- Purpose: cover the right-hand service opening in a rover's sloping nose deck, over its computer. It must come off by hand, without tools, and show no fastener.
- Datum: middle of the deck's front edge; x to the right, y rearward along the deck, z square to it.
- Opening corners (x, y): (10, 23), (36, 21), (84, 50), (75, 66), (38, 92), (10, 93). The deck is 3 mm thick.
- Two magnets, 10 x 3 mm, lie flush in the deck at (40, 14) and (58, 88).
- Limits: the centreline x = 0, and a step across the deck at y = 103.
- Load: handling only. Dust must not fall in.
- Quantity: one a year.

With no tools and no visible fastener, the lid is held by two 10 x 3 mm magnets of its own, facing those in the deck. Their 10.6 mm pockets are open below.

The lid overlaps the opening by 18 mm along the front, where one magnet sits, and by about 7 mm along most other edges. That covers the gap against dust. A spigot 3 mm deep locates it, with 0.3 mm of play on each side and a narrower foot to lead it in, so the magnets only hold it down.

It is printed in PA12, as the bevelled top, spigot and pockets then need no machining. The lid stands 9 mm high and is hollowed to a 3 mm top. The spigot's wall is 2.5 mm.

A shallow notch under the outer rear edge, 1.5 mm deep, takes a fingernail.

The part in build123d (millimetres):

```python
"""Right nose lid, drawn as the left one and mirrored at the end. In the result x points to the left, against the brief's datum, so the lid lies at negative x; z points up from the deck."""

from functools import cache
from build123d import *

MAGNET_D, MAGNET_T, PLAY = 10, 3, 0.3
HULL_WALL = 3
LID_PLAN, LID_HEIGHT = [(3, 5), (41, 3), (98, 38), (66, 98), (3, 100)], 9  # on the nose deck
LID_MAGNETS, LID_CORNER = [(40, 14), (58, 88)], [(75, 66), (38, 91.8)]  # the opening's corner is cut off for the rear magnet
UP = Vector(0, 0, 1)
OUT = Vector(1, 0, 0)


def inset(plan, by):
    """An anticlockwise outline with its edges moved inward: all by one amount, or the edge after each corner by its own."""
    by = by if isinstance(by, list) else [by] * len(plan)
    ways = [(Vector(b) - Vector(a)).normalized() for a, b in zip(plan, plan[1:] + plan[:1])]
    out = []
    for k, (x, y) in enumerate(plan):
        u, v = ways[k - 1], ways[k]
        turn = u.cross(v).Z
        move = (v * by[k - 1] - u * by[k]) / turn if abs(turn) > 0.2 else Vector(-u.Y - v.Y, u.X + v.X) * (by[k - 1] + by[k]) / 4
        out.append((x + move.X, y + move.Y))
    return out


def ring(plan, z, r=0.0, lift=0.0):
    """An outline with its corners eased over r, at the height z or laid on the surface z(x, y) + lift."""
    pts, r = [Vector(p) for p in plan], r if isinstance(r, list) else [r] * len(plan)
    ease = [[p + (q - p).normalized() * min(d, 0.45 * (q - p).length) for q in (pts[k - 1], pts[(k + 1) % len(pts)])] for k, (p, d) in enumerate(zip(pts, r))]
    up = lambda p: Vector(p.X, p.Y, (z(p.X, p.Y) if callable(z) else z) + lift)
    steps, edges = [k / 5 for k in range(6)], []
    for k, (p, (a, b)) in enumerate(zip(pts, ease)):
        c = ease[(k + 1) % len(pts)][0]
        if r[k]:
            edges.append(Edge.make_bezier(up(a), up(p), up(b)))
        edges.append(Edge.make_spline([up(b + (c - b) * t) for t in steps], parameters=steps) if callable(z) else Edge.make_line(up(b), up(c)))
    return Wire(edges)


def stack(*rings):
    """A faceted body through rings."""
    return Solid.make_loft(list(rings), ruled=True)


def prism(plan, z0, z1, r=0.0):
    return Solid.extrude(Face(ring(plan, z0, r)), (0, 0, z1 - z0))


def rod(at, way, d, length):
    """A cylinder from a point along a direction."""
    return Solid.make_cylinder(d / 2, length, Plane(Vector(at), z_dir=way))


def cut(*bodies):
    add(list(bodies), mode=Mode.SUBTRACT)


def magnet_pocket(at, way):
    return rod(at, way, MAGNET_D + 2 * PLAY, MAGNET_T)


def lid_opening(by=0.0):
    a, b, c, _, e = inset(LID_PLAN, [18, 18, 7, 7, 7])
    return inset([a, b, c, *LID_CORNER, e], by)


@cache
def make_nose_lid():
    with BuildPart() as p:
        add(stack(ring(LID_PLAN, 0, 3), ring(inset(LID_PLAN, [9, 9, 6, 4, 4]), LID_HEIGHT, 3)))
        add(stack(ring(lid_opening(1), -HULL_WALL, 3), ring(lid_opening(0.3), -2, 3), ring(lid_opening(0.3), 0, 3)))  # spigot
        cut(prism(lid_opening(2.8), -HULL_WALL, LID_HEIGHT - 3, 3), *(magnet_pocket((*at, 0), UP) for at in LID_MAGNETS))
        cut(rod(((Vector(LID_PLAN[2]) + Vector(LID_PLAN[3])) / 2 + OUT * 4), UP, 14, 1.5))  # nail notch
    return p.part


part = make_nose_lid()

with BuildPart() as p:
    add(part.mirror(Plane.YZ))

result = p.part
```
